- Carries 815 kg of test fixture to 2000 Hz, sliding along y on 0.1 mm of oil over flat stone. Weight under 95 kg.
- Datum: fixture centre, underside. Stone: 762 mm square, centred at y = -10; its middle 158 mm doesn't bear.
- Driver: four 38.1 mm pins, 114.3 mm pitch, y = 470.
- Blind inserts: M16 × 1.5, 22 mm long, 30 × 3 mm heads, in the centre and eight each on 203.2 and 406.4 mm circles; 5/8-11 × 16.7 mm, four on 101.6 and eight on 304.8 mm.
- Guide blocks at y = ±286: four M10 screws each (114.3 × 63.5 mm) and two 12 mm dowels, 18 mm proud.
- Oil, 1 bar: two R 1/4 fittings at the end away from the driver. It also feeds the guides at x = 0, y = ±225.
- Label on that same end: two 2 mm pins, 55 mm apart, centred at x = -307, 24 mm up.
- Left side: 6 mm switch pin at y = -316, 31.4 mm up; stroke marks at y = 269.
- 25 a year.

Weight and stiffness pull against each other here. Aluminium tooling plate, 762 × 895 × 48 mm, weighs 84 kg, and its first lengthwise resonance is 5,090 / (2 × 0.895) = 2,840 Hz. Steel would weigh nearly three times as much.

The 48 mm are needed: the insert holes go 27 mm down, and 6.5 mm remain above the oil ways. Two 7 mm ways fan out by 10° from the ports, past the guide screws, and meet two 6 mm cross ways. All are straight, for gun drilling.

Four closed grooves, 8 mm wide and 3 mm deep, spread the oil. Each has an M5 seat for its own restrictor, so a sinking corner gains pressure. Two 2 mm jets oil the guides.

The nose tapers to 444 mm, enough for the four driver bores. Guide screws sit in 18 mm counterbores, below the fixture. Both faces are milled and the underside is lapped for the film. Three shallow ticks mark the middle and ends of the stroke.

The part in build123d (millimetres):

```python
"""Slip plate."""

from math import cos, radians, tan
from build123d import *

FRONT = 0
RIGHT = 90
UP = (Align.CENTER, Align.CENTER, Align.MIN)
SIGNS = (1, -1)
UNC_5_8 = (15.875, 2.309)
RP_1_4 = (13.16, 1.337)
M16_FINE = (16, 1.5)
M8_FINE = (8, 1)
M5 = (5, 0.8)
CLEAR = {3: 3.4, 5: 5.5, 6: 6.6, 8: 9, 10: 11, 16: 17.5}  # clearance holes, ISO 273
FLOOR_T = 50
SHELL_H = 140
DECK_T = 25
PAD_H = 45
DECK_Z = FLOOR_T + SHELL_H
SUMP_Z = DECK_Z + DECK_T
OVAL_PINS = 55
LABEL_PIN = 2
LABEL_DRILL = 3.5
POINTER_U = -279
STONE_T = 127
DOWEL_D = 12
DOWEL_OUT = 18
DOWEL_ROOM = 1
DOWEL_F7 = DOWEL_D + 0.03
FILM = 0.1
STROKE = 25.4
STONE_Z = SUMP_Z + PAD_H
PLATE_W, PLATE_L, PLATE_T, PLATE_Y, PLATE_EDGE = 762, 895, 48, 10, 1
NOSE_W, NOSE_CUT = 444, 108
DRIVE_D, DRIVE_PITCH, DRIVE_Y = 38.1, 114.3, 470  # for the 1.5 in pins of the driver bar
GUIDE_Y, GUIDE_SCREWS, GUIDE_BORE = 286, (114.3, 63.5), (21, 18)
CIRCLE_STEP = 50.8  # 3/8-16 UNC inserts on bolt circles of 4, 8, 12 and 16 in
INSERT_HEAD = 3
INSERT_SUNK = 0.3
INSERT_SEAT = 31
INSERT_DRILL = 27
SMALL_DRILL = 24
INLET_X = 20
INLET_Z = 11
INLET_DRILL = 16
WAY_D, WAY_ANGLE = 7, 10  # oil ways fan out from the ports
CROSS_D = 6
FLUSH_DRILL = 14
LOOP_X, LOOP_Y, LOOP_W, LOOP_L, LOOP_R = 232, 225, 236, 210, 20  # four closed grooves, at 0.27 bar under full load
GROOVE_W, GROOVE_H = 8, 3
CHOKE_DRILL = 9
JET_D = 2  # the rest of the flow goes to the bearings
TICK_W, TICK_L, TICK_H, TICK_Z = 1.2, 14, 0.5, 9  # middle and ends of the stroke, over the pointer
PLATE_LABEL_X = -307
PLATE_Z = STONE_Z + STONE_T + FILM
END_Y = -PLATE_W / 2
NOSE_Y = END_Y + PLATE_L
WAY_Y = END_Y + INLET_DRILL / 2  # here a way crosses the axis of its port
WAY_L = (LOOP_Y - WAY_Y) / cos(radians(WAY_ANGLE)) + CROSS_D
CROSS_L = PLATE_W / 2 + INLET_X + (LOOP_Y - WAY_Y) * tan(radians(WAY_ANGLE)) + CROSS_D
BOX_U, BOX_Z = 306, 417
TRIP_UP = 1.5
TRIP_HOLE = 6.1
TRIP_IN = 16
TRIP_AT = (-PLATE_W / 2, -BOX_U - PLATE_Y, BOX_Z + TRIP_UP - PLATE_Z)


def grid(dx, dy, x=0, y=0):
    return [(x + i * dx / 2, y + j * dy / 2) for i, j in ((-1, -1), (1, -1), (1, 1), (-1, 1))]


def mirrored(half):
    return half + [(-x, y) for x, y in reversed(half)]


def on_side(side, width, u, z):
    """A place on one side of a square, with its z axis pointing out."""
    return Rot(0, 0, side) * Location((u, -width / 2, z), (90, 0, 0))


def bolt_circle(steps, count):
    return [(p.position.X, p.position.Y) for p in PolarLocations(steps * CIRCLE_STEP, count)]


DOWEL_HOLES = grid(GUIDE_SCREWS[0], 2 * GUIDE_Y)
DRIVE_HOLES = [((i - 1.5) * DRIVE_PITCH, DRIVE_Y) for i in range(4)]
GUIDE_HOLES = [p for s in SIGNS for p in grid(*GUIDE_SCREWS, y=s * GUIDE_Y)]
LARGE_INSERTS = [(0, 0)] + bolt_circle(2, 8) + bolt_circle(4, 8)
SMALL_INSERTS = bolt_circle(1, 4) + bolt_circle(3, 8)
PLATE_OUTLINE = mirrored([(PLATE_W / 2, END_Y), (PLATE_W / 2, NOSE_Y - NOSE_CUT), (NOSE_W / 2, NOSE_Y)])
INLETS = [on_side(FRONT, PLATE_W, s * INLET_X, INLET_Z) for s in SIGNS]
LOOPS = grid(2 * LOOP_X, 2 * LOOP_Y)
CHOKES = grid(2 * LOOP_X - LOOP_W, 2 * LOOP_Y)
FLUSH_PORTS = [on_side(RIGHT, PLATE_W, s * LOOP_Y, INLET_Z) for s in SIGNS]
TICKS = [-POINTER_U - PLATE_Y + i * STROKE / 2 for i in (-1, 0, 1)]
JETS = [(0, s * LOOP_Y) for s in SIGNS]
OVAL_HOLES = [(s * OVAL_PINS / 2, 0) for s in SIGNS]
PLATE_LABEL = on_side(FRONT, PLATE_W, PLATE_LABEL_X, PLATE_T / 2)

with BuildPart() as plate:
    with BuildSketch():
        Polygon(*PLATE_OUTLINE, align=None)
    extrude(amount=PLATE_T)
    chamfer(plate.edges().filter_by(Plane.XY), PLATE_EDGE)
    with Locations((0, 0, PLATE_T)):
        with Locations(DRIVE_HOLES):
            Hole(DRIVE_D / 2)
        with Locations(GUIDE_HOLES):
            CounterBoreHole(CLEAR[10] / 2, GUIDE_BORE[0] / 2, GUIDE_BORE[1])
        with Locations(LARGE_INSERTS):
            CounterBoreHole(M16_FINE[0] / 2, INSERT_SEAT / 2, INSERT_HEAD + INSERT_SUNK, INSERT_DRILL)
        with Locations(SMALL_INSERTS):
            Hole(UNC_5_8[0] / 2, SMALL_DRILL)
    with Locations(DOWEL_HOLES):
        Hole(DOWEL_F7 / 2, DOWEL_OUT + DOWEL_ROOM)
    # oil: ports, cross ways, ways, seats of the restrictors, jets, grooves
    with Locations(INLETS):
        Hole(RP_1_4[0] / 2, INLET_DRILL)
    with Locations(FLUSH_PORTS):
        CounterBoreHole(CROSS_D / 2, M8_FINE[0] / 2, FLUSH_DRILL, CROSS_L)
    with Locations([Pos(s * INLET_X, WAY_Y, INLET_Z) * Rot(-90, s * WAY_ANGLE, 0) for s in SIGNS]):
        Cylinder(WAY_D / 2, WAY_L, align=UP, mode=Mode.SUBTRACT)
    with Locations(CHOKES):
        Hole(M5[0] / 2, GROOVE_H + CHOKE_DRILL)
    with Locations(JETS):
        Hole(JET_D / 2, INLET_Z)
    with BuildSketch(), Locations(LOOPS):
        for w, mode in ((GROOVE_W, Mode.ADD), (-GROOVE_W, Mode.SUBTRACT)):
            RectangleRounded(LOOP_W + w, LOOP_L + w, LOOP_R + w / 2, mode=mode)
    extrude(amount=GROOVE_H, mode=Mode.SUBTRACT)
    with BuildSketch(Plane.YZ.offset(-PLATE_W / 2)), Locations([(y, TICK_Z) for y in TICKS]):
        SlotOverall(TICK_L, TICK_W, rotation=90)
    extrude(amount=TICK_H, mode=Mode.SUBTRACT)
    with Locations(PLATE_LABEL), Locations(OVAL_HOLES):
        Hole(LABEL_PIN / 2, LABEL_DRILL)
    with Locations(Location(TRIP_AT, (0, 90, 0))):
        Hole(TRIP_HOLE / 2, TRIP_IN)

result = plate.part
```
